Design the moving jaw of a pipe wrench for steel pipe from 21.3 to 60.3 mm. Measured from the centre of its thumb nut along the jaw's axis, the fixed jaw's toothed face, 20 mm wide, runs from 57 mm up and 17 mm in front to 55 mm up and 47 mm in front. The nut is 15 mm wide, with a right-hand trapezoidal thread: 30° between flanks, 4.5 mm pitch, 18.8 mm bore, 21.4 mm major diameter. A passage 12 mm wide must keep the jaw from turning. Its 22 mm round throat carries the jaw's front edge 10.5 mm up, where the jaw rocks; from 15 to 52 mm up a spring guide holds two edges 21 mm apart and lies on one flat, 5.55 mm from the middle. On the smallest pipe, bitten 32 mm in front of the axis, the teeth take 10 kN away from the nut and 4.9 kN forward. Yearly need: 50,000, for wet and gritty sites.

A bite of 10 kN at 32 mm from the axis bends the neck with 320 N m. At 20.4 by 10 mm, less its draft and rounded edges, the neck has about 600 MPa from bending and pull, so the jaw is drop forged from 42CrMo4 and tempered to about 40 HRC, which yields near 1,100 MPa.

The shank is 11 mm thick, so its flats stop it turning in the passage, and only its two narrow edges are threaded. The thread's roots have 1 mm radii, and the 18 mm next to the neck stay plain, since bending is greater there. Set for the smallest pipe, the shank reaches 58 mm past the nut's centre; on 60.3 mm pipe it still fills the nut.

The pad is 20 mm thick behind ten teeth of 2.9 mm pitch, induction hardened to 55 HRC. The first tooth's long flank runs out as a ramp, so no tooth root lies in the 5 mm throat radius.

The piece lies flat in the dies with 7° draft. Phosphate and oil protect it.

The part in CadQuery (millimetres):

```python
"""Hook jaw, set for the smallest pipe. From the nut's centre x runs down the shank, y to the rear and z across the jaws, so up is -x and in front is -y."""

from math import cos, radians, sin, tan
import cadquery as cq

JAW_T = 20
TOOTH_PITCH, TOOTH_ANGLE, TOOTH_BACK, TEETH = 2.9, 76, 32, 11
TOOTH_DEPTH = TOOTH_PITCH / (1 / tan(radians(TOOTH_BACK)) - 1 / tan(radians(TOOTH_BACK + TOOTH_ANGLE)))
TOOTH_ROOT = (TOOTH_DEPTH, TOOTH_DEPTH / tan(radians(TOOTH_BACK)))
RUN_OUT = 8  # the first long flank runs on so far from its root, and ends clear of the hook's throat
FORGE_DRAFT, STOCK = 7, 1
HOOK_FACE = cq.Location((-77.2, -17, 0), (0, 0, 180))
NECK, NECK_X, NECK_T, NECK_R = 10.2, -40, 10, 3
HOOK_BACK, HOOK_THROAT, HOOK_TIP = -98.6, -75.5, -47.5
HOOK_OUTLINE = [(NECK_X, -NECK, 3.5), (NECK_X, NECK, 3.5), (HOOK_BACK, NECK, 20.5), (HOOK_BACK, -22, 50),
                (-86.5, HOOK_TIP, 3.5), (HOOK_THROAT, HOOK_TIP, 3.5), (HOOK_THROAT, -NECK, 5)]
PAD = {  # the thick pad behind the teeth: height, outline
    3.3: [(-68, 2, 12), (-97, 2, 15), (-96, -27, 20), (-84.5, -52, 2), (-68, -52, 2)],
    6: [(-72, -2.5, 8), (-91.5, -2.5, 9.5), (-90.5, -33, 16), (-82, -51, 1.5), (-72, -51, 1.5)],
    JAW_T / 2: [(-75, -5.5, 5), (-86.5, -5.5, 5), (-85.5, -39, 12), (-79, -50, 1), (-75, -50, 1)],
}
THREAD_D, PITCH, THREAD_DEPTH, THREAD_ANGLE, THREAD_TIP, ROOT_R = 21, 4.5, 1.8, 30, 1.8, 1
SHANK_START, THREAD_START = -49.5, -7 * PITCH  # the shank stays plain next to the neck, where it is bent most
SHANK_T, SHANK_END, RIM_END, RIM_W, TIP_BEVEL = 11, 58, -63, 17.5, 1.3
SHANK_SIDE = [(SHANK_START, THREAD_D / 2 + STOCK, 4), (44, THREAD_D / 2 + STOCK, 20), (SHANK_END, 9, 10)]
PANEL_W, PANEL_X, PANEL_T, PANEL_SLOPE, PANEL_R = 9.6, (-58.5, 52), 8.5, 21, 1
CENTRE_DEPTH, CENTRE_ANGLE = 2, 60  # a lathe centre in the shank's tip


def outline(corners, z=0, plane="XY"):
    """A closed wire through corners (x, y, radius), at height z."""
    points = [cq.Vector(x, y) for x, y, _ in corners]
    arcs = []
    for k, (_, _, r) in enumerate(corners):
        corner = points[k]
        back = (points[k - 1] - corner).normalized()
        ahead = (points[(k + 1) % len(points)] - corner).normalized()
        half = back.getAngle(ahead) / 2
        middle = corner + (back + ahead).normalized() * (r / sin(half) - r)
        arcs.append((corner + back * (r / tan(half)), middle, corner + ahead * (r / tan(half))))
    first = arcs[-1][2]
    wire = cq.Workplane(plane).workplane(offset=z).moveTo(first.x, first.y)
    for start, middle, end in arcs:
        wire = wire.lineTo(start.x, start.y)
        if end != start:
            wire = wire.threePointArc((middle.x, middle.y), (end.x, end.y))
    return wire.close()


def tooth_gaps():
    """What is cut from a jaw whose tips lie on the y axis; the steep flanks look toward -y."""
    depth, root = TOOTH_ROOT
    zigzag = [p for k in range(TEETH) for p in ((depth, k * TOOTH_PITCH + root), (0, (k + 1) * TOOTH_PITCH))]
    x, y = depth - RUN_OUT * sin(radians(TOOTH_BACK)), root - RUN_OUT * cos(radians(TOOTH_BACK))
    return (
        cq.Workplane("XY", origin=(0, 0, -JAW_T))
        .polyline([(x, y), *zigzag, (x, TEETH * TOOTH_PITCH)])
        .close()
        .extrude(2 * JAW_T)
    )


def thread_groove(root, crest, start, turns, root_r=0):
    """Turns of a right-hand trapezoidal groove about z, from its root radius to past the crest."""
    past = crest + (crest - root) / 4
    wide = THREAD_TIP / 2 + abs(past - root) * tan(radians(THREAD_ANGLE / 2))
    profile = [(root, -THREAD_TIP / 2, root_r), (past, -wide, 0), (past, wide, 0), (root, THREAD_TIP / 2, root_r)]
    turn = outline(profile, plane="XZ").sweep(cq.Wire.makeHelix(PITCH, PITCH, root), isFrenet=True)
    return [turn.translate((0, 0, start + k * PITCH)) for k in range(turns)]


def hook_forging(rim_stock=0):
    """The hook jaw as forged, parted at z = 0."""
    rim_z = SHANK_T / 2 + rim_stock
    pad = (
        cq.Workplane(obj=cq.Solid.makeLoft([outline(corners, z).val() for z, corners in PAD.items()]))
        .union(outline(PAD[min(PAD)]).extrude(min(PAD)))
        .intersect(outline(HOOK_OUTLINE).extrude(JAW_T, taper=FORGE_DRAFT))
    )
    panel = (
        cq.Workplane("XY", origin=(sum(PANEL_X) / 2, 0, PANEL_T / 2))
        .slot2D(PANEL_X[1] - PANEL_X[0], PANEL_W)
        .extrude(SHANK_T / 2, taper=-PANEL_SLOPE)
        .faces("<Z").edges().fillet(PANEL_R)
    )
    shank = (
        outline([(x, -y, r) for x, y, r in SHANK_SIDE] + SHANK_SIDE[::-1])
        .extrude(rim_z, taper=FORGE_DRAFT)
        .faces(">Z").edges().chamfer(TIP_BEVEL + rim_stock)
    )
    rim = (  # the rim's round end on the neck
        cq.Workplane("XY", origin=(RIM_END / 2, 0, 0))
        .slot2D(-RIM_END, RIM_W)
        .extrude(rim_z, taper=FORGE_DRAFT)
    )
    return (
        outline(HOOK_OUTLINE)
        .extrude(NECK_T / 2, taper=FORGE_DRAFT)
        .faces(">Z").edges().fillet(NECK_R)
        .union(pad)
        .union(rim)
        .union(shank)
        .cut(panel)
        .mirror("XY", union=True)
    )


forging, gaps = hook_forging(), tooth_gaps().val().moved(HOOK_FACE)
groove = thread_groove(THREAD_D / 2 - THREAD_DEPTH, THREAD_D / 2, THREAD_START, round((SHANK_END - THREAD_START) / PITCH), ROOT_R)
turning = (  # the shank's edges are turned to the thread's diameter
    cq.Workplane("YZ", origin=(SHANK_END, 0, 0))
    .circle(THREAD_D)
    .circle(THREAD_D / 2)
    .extrude(SHANK_START - SHANK_END - PITCH)
)
hook = forging.cut(gaps).cut(turning)
for turn in groove:
    hook = hook.cut(turn.rotate((0, 0, 0), (0, 1, 0), 90))
centre = cq.Solid.makeCone(
    0, 2 * CENTRE_DEPTH * tan(radians(CENTRE_ANGLE / 2)), 2 * CENTRE_DEPTH,
    cq.Vector(SHANK_END - CENTRE_DEPTH, 0, 0), cq.Vector(1, 0, 0),
)

result = hook.cut(centre)
```
